- Job: the wearing face of a breaker's stationary contact.
- Seat: a copper strip 6.4 mm wide and 1.2 mm thick. Measured from the seat's centre, the strip is flat from 1.4 mm below to 2.1 mm above; beyond that it curves away with a 2.7 mm radius.
- Mate: a silver-plated copper arm, 1.5 mm thick, with a nose about 2.3 mm high. It presses with 6 N and has some side play.
- Duty: stay closed through 20 kA surges of 8/20 µs without welding, and open on mains faults up to 25 kA.
- Surroundings: closed pole housing, with arc gas.
- Quantity: 60,000 a year.

Welding is the main danger. Where current squeezes through a small contact spot, it forces the faces apart. At 20 kA this force is 10⁻⁷ × 20,000² = 40 N, times a factor that grows as the spot shrinks. That far exceeds the 6 N holding them, so they may part for an instant and spark.

Silver conducts well, and the tin oxide in it keeps the melted spots from joining firmly. The two don't alloy, so the tip is pressed from powder and fired. A plain block with 0.4 mm corner radii suits that.

At 4.4 mm wide it leaves 1.45 mm on each side of the arm for side play and a wandering arc, and 1 mm of strip at each edge for the braze. Its 4 mm height covers the nose. The lowest 0.6 mm reaches over the strip's curve, where the gap grows to only 0.07 mm and braze can fill it. The thickness is 0.8 mm.

Braze wets tin oxide poorly, so a tip that had it right through to the seat could come off. The seat side is therefore a layer of fine silver 0.1 mm thick, pressed in one piece with the rest and counted within the 0.8 mm. That leaves 0.7 mm with tin oxide to wear. The block fits either way round, so whoever loads the brazing jig must see that the whiter, fine silver side faces the strip. Turned over, it would offer the arm a face that welds easily.

The part in FreeCAD (millimetres):

```python
"""Contact tip. Origin at the seat's centre; x points up along the strip, z from the strip toward the arm."""

import FreeCAD as App
import Part
from FreeCAD import Vector

start = 0  # the first 0.1 from here is fine silver, for the braze
end = 0.8
radius = 0.4

feature = Part.makeBox(4, 4.4, end - start, Vector(-2, -2.2, start))
corners = [e for e in feature.Edges if e.BoundBox.ZLength > (end - start) / 2]

result = feature.makeFillet(radius, corners)
Part.show(result)
```
